Please cover the back and top of a robot's head. The cover protects cameras and wiring and must come off for service.

Datum: the nodding axis, y to the rear, z up. Inside is an oval shelf with flattened sides, 172 mm wide, reaching y 89, from z 96 to 104. It has M3 threads at x ±18 just behind its rear edge's face, at z 100; their axes lean 8.5° outward. In front, at y −45, the cover meets a visor whose edge is 184 mm wide, with its crown at z 192. A rear camera's lens, 21 mm across, points backward at z 121 and ends at y 87.

The head nods 35° each way. The neck below is a cloth sleeve that gives. It reaches back to y 57 at z −47, where it is 110 mm wide, and to y 81 at z −81, where it is 180 mm wide. The hard parts inside it stay within x ±31.

It carries only its own weight and light knocks. Indoors; 20 a year.

A double-curved shell at this volume would never pay for a mould, so I print it in PA12 powder and paint it. The wall is 2 mm, enough for a closed dome that carries nothing.

The shape runs smoothly from the visor's edge over the crown and down behind. Its inside stands 0.1 mm off the shelf's rim, so the rim locates it. Two button screws at the back hold it. With them out, it draws off to the rear and leaves the visor alone. Its front edges stand about 180 mm apart inside, so they pass the 172 mm shelf freely. At their feet they close in to 76 mm, where the neck is about 120 mm wide, so press its cloth in by hand as they go by.

The front edge stops 0.15 mm short of the seam plane, which keeps the joint from binding.

The lower edge rises from the seam to the nape, ending about 7 mm below the nodding axis. Left level with the front, 56 mm below it, the nape would swing down to z −67 when the head tips back and push deep into the neck. Raised, it still presses about 7 mm into the cloth at full tilt, and the front corners fold the cloth in by nearly 40 mm when the head nods fully forward. The cloth gives, and the neck's hard parts stay 7 mm clear.

The camera looks out through a 23 mm hole, 1 mm clear all round.

The model, in CadQuery:

```python
"""Rear head shell. The nodding axis, the brief's datum, lies at y -10, z 885 here."""

import math
import cadquery as cq

HEAD_ROWS = [(816, 34, -66, 10), (830, 48, -81, 28), (848, 61, -97, 43), (872, 72, -112, 56), (907, 84, -123, 69), (943, 92, -128, 78), (972, 95, -130, 81), (1081, 95, -130, 81)]
HEAD_DOME, HEAD_WALL, HEAD_SEAM_Y = 95, 2, -55
JAW = ((HEAD_SEAM_Y, 829), (58, 878))  # the head's lower edge, at the chin and at the nape
SHELF_Z = 985


def section(z, half, front, back, fullness):
    """A superellipse at height z, in two halves that meet at the flanks."""
    middle, edges = (front + back) / 2, []
    for deep in (back - middle, front - middle):
        turns = [k * math.pi / 400 for k in range(401)]
        fine = [
            cq.Vector(
                half * math.copysign(abs(math.cos(t)) ** (2 / fullness), math.cos(t)),
                middle + deep * (abs(math.sin(t)) ** (2 / fullness) if 0 < k < 400 else 0),
                z,
            )
            for k, t in enumerate(turns)
        ]
        run = [0]
        for a, b in zip(fine, fine[1:]):
            run.append(run[-1] + (b - a).Length)
        points, i = [fine[0]], 0
        for k in range(1, 12):
            s = run[-1] * k / 12
            while run[i + 1] <= s:
                i += 1
            points.append(fine[i] + (fine[i + 1] - fine[i]) * ((s - run[i]) / (run[i + 1] - run[i])))
        points.append(fine[-1])
        tangents = [cq.Vector(0, math.copysign(run[-1] / 12, side * deep), 0) for side in (1, -1)]
        edges.append(cq.Edge.makeSpline(points, tangents=tangents, parameters=list(range(13)), scale=False))
    return cq.Wire.assembleEdges(edges)


def even(rows, count):
    """Rows at even steps, on curves that pass through the given ones and never overshoot them."""
    steps = [math.hypot(b[0] - a[0], max(abs(v - u) for u, v in zip(a[1:4], b[1:4]))) for a, b in zip(rows, rows[1:])]
    rates = [[(v - u) / h for u, v in zip(a, b)] for a, b, h in zip(rows, rows[1:], steps)]
    slopes = [rates[0], *([2 * p * q / (p + q) if p * q > 0 else 0 for p, q in zip(a, b)] for a, b in zip(rates, rates[1:])), rates[-1]]
    out = []
    for i in range(count):
        s, k = i * sum(steps) / (count - 1), 0
        while k < len(steps) - 1 and s > steps[k]:
            s, k = s - steps[k], k + 1
        t, h = s / steps[k], steps[k]
        out.append([
            (1 + 2 * t) * (1 - t) ** 2 * a + t * (1 - t) ** 2 * h * p + t * t * (3 - 2 * t) * b + t * t * (t - 1) * h * q
            for a, b, p, q in zip(rows[k], rows[k + 1], slopes[k], slopes[k + 1])
        ])
    return out


def lofted(rows, wall, dome, count, fullness):
    """A smooth solid through rows; with wall, the room inside it, which runs past the open end; dome closes the top."""
    rows = [(*r, fullness) for r in rows]
    if wall:
        def slope(k, i):
            low, high = rows[max(k - 1, 0)], rows[min(k + 1, len(rows) - 1)]
            return (high[i] - low[i]) / (high[0] - low[0])

        rows = [
            (r[0], *(r[i] + side * wall * math.hypot(1, slope(k, i)) for i, side in ((1, -1), (2, 1), (3, -1))), r[4])
            for k, r in enumerate(rows)
        ]
        rows[0], rows[-1] = (rows[0][0] - 0.2, *rows[0][1:]), (rows[-1][0] - wall, *rows[-1][1:])
    z, half, front, back, n = rows.pop()
    middle = (front + back) / 2
    rows += [
        (z - (dome - wall) * (1 - math.sqrt(1 - f * f)), half * f, middle + (front - middle) * f, middle + (back - middle) * f, n)
        for f in (1, 0.99, 0.97, 0.93, 0.87, 0.8, 0.7, 0.6, 0.5, 0.4, 0.3, 0.2, 0.08)
    ]
    return cq.Solid.makeLoft([section(*r) for r in even(rows, count)])


def head_body(wall=0):
    return cq.Workplane(obj=lofted(HEAD_ROWS, wall, HEAD_DOME, 28, 2.15))


# The half of the head behind the seam and above the jaw
(y0, z0), (y1, z1) = JAW
seam, far = y0 + 0.15, z0 + (z1 - z0) * (150 - y0) / (y1 - y0)
half = (
    cq.Workplane("YZ")
    .polyline([(seam, z0), (seam, 1100), (150, 1100), (150, far)])
    .close()
    .extrude(110, both=True)
)
rear = head_body().cut(head_body(HEAD_WALL)).intersect(half)

# Rear camera hole
rear = rear.cut(cq.Workplane("XZ", origin=(0, 92, SHELF_Z + 21)).circle(23 / 2).extrude(30))

# Clearance holes for the M3 button screws, with counterbores above the heads' seats
grip = HEAD_WALL + 0.2
for s in (1, -1):
    seat = cq.Workplane(cq.Plane(origin=(s * 18, 79.6, SHELF_Z), xDir=(0, 0, 1), normal=(s * 0.15, 1, 0)))
    screw = seat.circle(3.4 / 2).extrude(-(grip + 1)).union(seat.circle(6.5 / 2).extrude(1))
    rear = rear.cut(screw)

result = rear
```
